The rear half of a 400 V socket board for wet workshop walls. Points (x, y, z), in mm, start at its bottom middle, on the wall.

- Cover: 122 x 500, corners 14. Its rim at z 70 has a groove 2.3 wide and 5 deep, 1.15 from outside, with a 2.5 sponge cord.
- Six M4 cover screws, x ±45.5, y 12, 227 and 488, reach z 62; their tubes end at z 70.
- Screw seats: rail (±42, 422, 32), terminal row (±46, 330, 17.9), wire clamp (±51, 270, 11.6), cover straps (-50, 133/345, 70).
- Clamped wires: eleven, 6 mm², z 9.3, x 0, ±10, ±20, ±30, ±37, ±44.
- 5 mm wall screws at (±38, 32/468), under 13 mm caps.
- M32 gland below, or on top, at z 34.
- 150 N plug pull at y 68. IP44, 40 °C.
- Loose wires must not make the outside live.
- 20,000 a year.

A loose wire could make a steel back live, so the base is moulded in flame-retardant PC-ABS. Nylon would swell in the damp and distort the half-metre sealing rim.

The walls are an even 3 mm, with 1.5 degrees of draft. A tongue 3.4 high enters the cover's groove and leaves the cord 5 - 3.4 = 1.6 mm, a squeeze of 36%.

The lowest plug pulls hardest on the two bottom cover screws: 150 x (227 - 68) / 215 / 2 = 55 N each on average. The pillars have seats for headed brass inserts, flush with the rim, so that the cover's tubes stand on metal. Behind each insert's hole 2 mm of plastic remains.

Ribs steady the rail's bosses, which stand 29 mm off the floor. The wires drop into a comb with slots 4.55 wide. Wells 8 deep take the wall screws and their caps. The upper cable entry stays closed by a disc on a 0.9 mm web, which can be knocked out.

CAD program (FreeCAD, mm):

```python
"""Base. z = 0 lies 90 mm in front of the wall: add 90 to get the brief's z."""

import FreeCAD as App
import Part
from FreeCAD import Vector
from math import radians, tan

DRAFT = 0.6
WIDTH, HEIGHT, CORNER, EDGE = 122, 500, 14, 4
SEAM, BACK = -20, -90
BASE_WALL = 3
BASE_DRAFT = 1.5
PILLAR_DRAFT = 1.1
FLOOR = BACK + BASE_WALL
MIDDLE = [(0, HEIGHT / 2)]
TONGUE_T = 1.3
TONGUE_H = 3.4
OUTLET_Y, OUTLET_PITCH = 280, 106
FIELDS = [(0, OUTLET_Y - k * OUTLET_PITCH) for k in range(3)]
PILLAR_X, PILLAR_END, PILLAR_D = 45.5, 12, 10
PILLAR_Y = OUTLET_Y - OUTLET_PITCH / 2
PILLARS = [(s * PILLAR_X, y) for y in (PILLAR_END, PILLAR_Y, HEIGHT - PILLAR_END) for s in (-1, 1)]
INSERT_D = 5.6
INSERT_HEAD = 7.1
INSERT_HEAD_T = 0.8
ENTRY_D, ENTRY_Z = 32.3, -56  # IEC 62444 gland hole M32
FIXINGS = [(s * 38, y) for y in (32, HEIGHT - 32) for s in (-1, 1)]  # wall screws
CAP_D, CAP_WELL = 13, 8
STRAP_X = -50
STRAP_L = 65
STRAP_BOSSES = [(STRAP_X, y) for _, y in FIELDS[::2]]
STRAP_PILLARS = [(x, y + STRAP_L) for x, y in STRAP_BOSSES]
RAIL_Y, FASCIA_Z, FASCIA_T = 422, -4, 2
SHOULDER = 44.5
RAIL_H = 7.5
RAIL_TROUGH = 27
RAIL_Z = FASCIA_Z - FASCIA_T - SHOULDER - RAIL_H
RAIL_SCREWS = [(s * 42, RAIL_Y) for s in (-1, 1)]
ROW_Y = 310  # 50 under the breakers, for the bends of their links
BLOCK_H = 12
BORE_Z = 4
PHASE_PITCH = 10
BAR_X = 37
WAY_PITCH = 7
PHASES = [k * PHASE_PITCH for k in range(-2, 3)]
WAYS = sorted(PHASES + [s * BAR_X + k * WAY_PITCH for s in (-1, 1) for k in (-1, 0, 1)])
ROW_EARS = [(s * 46, 20) for s in (-1, 1)]
ROOF = 2
CELL_PLAY = 0.3
BLOCK_Z = FLOOR + ROOF + CELL_PLAY
ROW_TOP, WIRE_Z = BLOCK_Z + BLOCK_H + 2 * CELL_PLAY, BLOCK_Z + BORE_Z
COMB_Y, COMB_SLOT, COMB_X = 270, 4.55, 51
COMB_TOP = WIRE_Z + COMB_SLOT / 2
BOSS_D = 7.2
PILOT = 2.8


def outline(w, h, r, x, y, z):
    """A rectangle around (x, y) at height z, with its corners rounded by r."""
    if not r:
        a, b = w / 2, h / 2
        corners = [(a, b), (-a, b), (-a, -b), (a, -b), (a, b)]
        return Part.makePolygon([Vector(x + i, y + j, z) for i, j in corners])
    a, b = w / 2 - r, h / 2 - r
    arcs = [
        Part.makeCircle(r, Vector(x + i, y + j, z), Vector(0, 0, 1), turn, turn + 90)
        for i, j, turn in ((a, b, 0), (-a, b, 90), (-a, -b, 180), (a, -b, 270))
    ]
    edges = []
    for arc, following in zip(arcs, arcs[1:] + arcs[:1]):
        edges += [arc, Part.makeLine(arc.Vertexes[-1].Point, following.Vertexes[0].Point)]
    return Part.Wire(edges)


def slab(w, h, r, z0, z1, at=((0, 0),), draft=DRAFT):
    """Rounded rectangles on z0, extruded to z1 and narrowing by the draft."""
    d = lean(abs(z1 - z0), draft)
    return [
        Part.makeLoft(
            [outline(w, h, r, x, y, z0), outline(w - 2 * d, h - 2 * d, r - d if r else 0, x, y, z1)],
            True,
            True,
        )
        for x, y in at
    ]


def post(d, z0, z1, at=((0, 0),), draft=DRAFT):
    """Round bosses or cored holes, d across on z0 and narrowing toward z1."""
    height, along = abs(z1 - z0), Vector(0, 0, z1 - z0)
    if not draft:
        return [Part.makeCylinder(d / 2, height, Vector(x, y, z0), along) for x, y in at]
    end = d / 2 - lean(height, draft)
    return [Part.makeCone(d / 2, end, height, Vector(x, y, z0), along) for x, y in at]


def lean(height, draft=DRAFT):
    return height * tan(radians(draft))


def pair(x, y=0):
    return [(-x, y), (x, y)]


def in_row(points):
    return [(x, y + ROW_Y) for x, y in points]


def entry(side):
    """The middle of a cable entry on the base's top (1) or bottom (-1), z pointing out."""
    y = HEIGHT / 2 + side * (HEIGHT / 2 - lean(SEAM - ENTRY_Z, BASE_DRAFT))
    out = Vector(0, side, -lean(1, BASE_DRAFT))
    return App.Placement(Vector(0, y, ENTRY_Z), App.Rotation(Vector(0, 0, 1), out))


def edges_at(shape, z):
    """The edges whose middle lies at height z."""
    return [e for e in shape.Edges if abs(e.CenterOfMass.z - z) < 0.001]


knockout = post(ENTRY_D + 0.6, 0, 0.9 - BASE_WALL, draft=8)[0]
knockout = knockout.cut(post(ENTRY_D - 2, 0.9 - BASE_WALL, -0.4, draft=8))

# The room reaches up through the tongue
rim = BASE_WALL - lean(TONGUE_H, BASE_DRAFT)
room = slab(WIDTH - 2 * rim, HEIGHT - 2 * rim, CORNER - rim, SEAM + TONGUE_H, FLOOR, MIDDLE, BASE_DRAFT)[0]
room = room.makeFillet(1, edges_at(room, FLOOR))
# Pillars, joined to the walls
root = PILLAR_D + 2 * lean(SEAM - FLOOR, PILLAR_DRAFT)
room = room.cut(
    slab(root, 2 * PILLAR_END + root, 5, FLOOR, SEAM, pair(PILLAR_X) + pair(PILLAR_X, HEIGHT), PILLAR_DRAFT)
)
room = room.cut(slab(WIDTH - 2 * PILLAR_X + root, root, 5, FLOOR, SEAM, pair(WIDTH / 2, PILLAR_Y), PILLAR_DRAFT))
room = room.cut(
    slab(WIDTH + 2 * STRAP_X + root, root, 5, FLOOR, SEAM, [(-WIDTH / 2, y) for _, y in STRAP_PILLARS], PILLAR_DRAFT)
)
# Pockets between insert and wall
room = room.fuse(
    slab(6, 5.6, 1, SEAM, SEAM - 10, pair(PILLAR_X + 8.5, PILLAR_Y))
    + slab(5.6, 3.2, 1, SEAM, SEAM - 10, pair(PILLAR_X, 5.2) + pair(PILLAR_X, HEIGHT - 5.2))
).removeSplitter()

base = slab(WIDTH, HEIGHT, CORNER, SEAM, BACK, MIDDLE, BASE_DRAFT)[0]
base = base.makeFillet(EDGE, edges_at(base, BACK))
base = base.makeChamfer(0.3, edges_at(base, SEAM))
inset = BASE_WALL - TONGUE_T
base = base.fuse(
    slab(WIDTH - 2 * inset, HEIGHT - 2 * inset, CORNER - inset, SEAM, SEAM + TONGUE_H, MIDDLE, BASE_DRAFT)
)
base = base.cut(room).removeSplitter()
# Seats of the inserts; the pillars are cored from behind
base = base.cut(post(INSERT_D, SEAM, SEAM - 10, PILLARS, 0))
base = base.cut(post(INSERT_HEAD + 0.3, SEAM, SEAM - INSERT_HEAD_T, PILLARS, 0))
base = base.cut(post(PILOT, SEAM, SEAM - 10, STRAP_PILLARS))
base = base.cut(slab(2.8, 5.6, 1, SEAM, SEAM - 10, [(x - 5.4, y) for x, y in STRAP_PILLARS]))
base = base.cut(slab(10, 8, 3.2, BACK, SEAM - 12, [(x - 1, y) for x, y in STRAP_PILLARS]))
base = base.cut(
    slab(
        8, 11.4, 3.2, BACK, SEAM - 12,
        pair(PILLAR_X, PILLAR_END - 1.5) + pair(PILLAR_X, HEIGHT - PILLAR_END + 1.5),
    )
)
base = base.cut(slab(14.4, 8, 3.2, BACK, SEAM - 12, pair(PILLAR_X + 3.2, PILLAR_Y)))
# Ribbed rail bosses
base = base.fuse(post(8.8, FLOOR, RAIL_Z, RAIL_SCREWS))
base = base.fuse(slab(2, RAIL_TROUGH - 3, 0, FLOOR, RAIL_Z, RAIL_SCREWS)).removeSplitter()
base = base.cut(post(3.5, RAIL_Z, FLOOR, RAIL_SCREWS))
# Bosses of the terminal carrier; wire comb with the bosses of its clamp
base = base.fuse(slab(2 * COMB_X, 2, 0, FLOOR, COMB_TOP, [(0, COMB_Y)])).removeSplitter()
for top, bosses in ((ROW_TOP, in_row(ROW_EARS)), (COMB_TOP, pair(COMB_X, COMB_Y))):
    base = base.fuse(post(BOSS_D + 0.3, FLOOR, top, bosses)).removeSplitter()
    base = base.cut(post(PILOT, top, FLOOR, bosses))
slots = []
for x in WAYS:
    r, y = COMB_SLOT / 2, COMB_Y - 2
    left, right = Vector(x - r, y, WIRE_Z), Vector(x + r, y, WIRE_Z)
    up = Vector(0, 0, 10)
    bottom = Part.Arc(left, Vector(x, y, WIRE_Z - r), right).toShape()
    sides = Part.makePolygon([right, right + up, left + up, left])
    slots.append(Part.Face(Part.Wire([bottom] + sides.Edges)).extrude(Vector(0, 4, 0)))
base = base.cut(slots)
# Wells for the wall screws
base = base.fuse(post(CAP_D + 4, FLOOR, FLOOR + CAP_WELL, FIXINGS)).removeSplitter()
base = base.cut(post(CAP_D, FLOOR + CAP_WELL, FLOOR, FIXINGS, 0))
base = base.cut(post(5.5, FLOOR, BACK, FIXINGS))
# Knockout on top; entry hole below
base = base.cut(knockout.transformed(entry(1).toMatrix()))
hole = Part.makeCylinder(ENTRY_D / 2, 3 * BASE_WALL, Vector(0, 0, -1.5 * BASE_WALL))
base = base.cut(hole.transformed(entry(-1).toMatrix()))

result = base.removeSplitter()
Part.show(result)
```
